- A cross tie between the two legs of a parcel cart's push handle. Staff also hook straps and bags over it.
- The legs are steel tubes, 32 mm outside, parallel and 648 mm apart between axes. The rod meets both at right angles, on their centre lines.
- Load: 200 N hung at mid span.
- It shouldn't sag visibly, and common strap hooks open about 15 mm.
- The handle is coated as a whole, and hands touch it daily.
- 3 a year.

Hooks that open 15 mm limit the thickness, so I take a 12 mm round bar of S235, which also welds readily to the steel legs.

With both ends welded, 200 N at mid span gives 15.4 N m (200 x 0.616/8). On 170 mm3 that is 91 MPa, well under the 235 MPa yield, and the bar sags 1.1 mm.

The bar is sawn square to 616 mm, the clear distance between the tubes. Each end touches the tube along its crest, and at the bar's edge the gap is only 1.2 mm. The fillet weld fills that, so the ends need no coping. The coating follows with the finished handle.

The model, in build123d:

```python
"""Handle rod."""

from build123d import *

X, Y, Z = Vector(1, 0, 0), Vector(0, 1, 0), Vector(0, 0, 1)
CART_X = 365
CART_TUBE = (25, 50)
CART_IN = CART_X - CART_TUBE[0]
HANDLE_D = 32
HANDLE_X = CART_IN - HANDLE_D / 2
ROD_D = 12


def at(point, way=Z, across=None):
    """The place whose z axis points that way."""
    way = Vector(way).normalized()
    return Location(Plane(Vector(point), x_dir=across or (X if abs(way.X) < 0.9 else Y), z_dir=way))


def pegs(points, way, d, length, mode=Mode.ADD):
    with Locations(*[at(p, way) for p in points]):
        Cylinder(d / 2, length, align=(Align.CENTER, Align.CENTER, Align.MIN), mode=mode)


with BuildPart() as rod:
    pegs([(0, 0, HANDLE_D / 2 - HANDLE_X)], Z, ROD_D, 2 * HANDLE_X - HANDLE_D)

result = rod.part
```
